The top of a laboratory instrument needs a lid that staff can wipe with 70% ethanol. x is measured from the middle, y from the cabinet's front face, z from the bench.
- It rests on the side covers' upper flanges: top faces at z 913.5, each 26 mm wide, with M3 threads at x ±250, y 80, 380 and 680.
- The side covers' outer faces are at x ±266.5. The lid must end level with them.
- In front it meets a cast surround that ends at y 49, with its top at z 915. The two tops should be level.
- At the back it must close over the side covers' rear flanges, whose outer faces are at y 714.5. The service bay behind must stay open below z 890.
- A bulkhead at y 596 reaches up to z 908 and must not be touched.
- It carries only its own weight.
- 200 a year are needed.

A lid that rests on flanges at z 913.5 and ends level at z 915 has to be 1.5 mm thick. Steel of that thickness is stiff enough. Between the flanges it spans 481 mm, and even if its edges were free to tilt it would sag 1.4 mm under its own weight. The bulkhead is 5.5 mm below. In 1 mm sheet the sag would be about 3 mm and would show.

The sheet is laser-cut and has a single bend. It is 533 mm wide, level with the side covers, and starts at y 50, which leaves a 1 mm joint to the surround.

At the back a 20 mm flange turns down over the side covers' rear flanges. It stiffens the back edge, which has no support between them, and ends at z 895, above the open bay.

Six 4.2 mm holes take the M3 screws. Their play of 0.6 mm each way absorbs the scatter of the bent covers below.

Bare steel would rust from the water in 70% ethanol. After bending, the lid is therefore painted white all over with baked polyester powder, which withstands the wipes. Toothed washers under the screw heads bite through the paint and earth the lid.

CAD program (FreeCAD, mm):

```python
"""Top cover."""

import math

import FreeCAD as App
import Part
from FreeCAD import Vector

LOOSE = {3: 4.2, 4: 5.5}  # where bent sheets or castings meet


def pm(half, middle=0):
    return middle - half, middle + half


def grid(us, vs):
    return [(u, v) for u in us for v in vs]


HEIGHT = 915
CORNER_R = 50
BACK = 716
COVER_X = 266.5
COVER_T = 1.5
BEND_R = 2
TOP_SCREWS = grid(pm(250), (80, 380, 680))


def make_top_cover():
    high = 20
    outer_r = BEND_R + COVER_T
    bend_y = BACK - outer_r
    bend_z = HEIGHT - outer_r

    def at(y, z):
        return Vector(-COVER_X, y, z)

    def bend(r):
        d = r * math.sqrt(0.5)
        return Part.Arc(
            at(bend_y, bend_z + r), at(bend_y + d, bend_z + d), at(bend_y + r, bend_z)
        ).toShape()

    # Side profile: flat sheet with the flange bent down at the back
    section = Part.Wire([
        Part.makeLine(at(CORNER_R, HEIGHT), at(bend_y, HEIGHT)),
        bend(outer_r),
        Part.makeLine(at(BACK, bend_z), at(BACK, HEIGHT - high)),
        Part.makeLine(at(BACK, HEIGHT - high), at(BACK - COVER_T, HEIGHT - high)),
        Part.makeLine(at(BACK - COVER_T, HEIGHT - high), at(BACK - COVER_T, bend_z)),
        bend(BEND_R),
        Part.makeLine(at(bend_y, HEIGHT - COVER_T), at(CORNER_R, HEIGHT - COVER_T)),
        Part.makeLine(at(CORNER_R, HEIGHT - COVER_T), at(CORNER_R, HEIGHT)),
    ])
    cover = Part.Face(section).extrude(Vector(2 * COVER_X, 0, 0))

    holes = [
        Part.makeCylinder(LOOSE[3] / 2, COVER_T + 2, Vector(x, y, HEIGHT - COVER_T - 1))
        for x, y in TOP_SCREWS
    ]
    return cover.cut(holes)


result = make_top_cover()
Part.show(result)
```
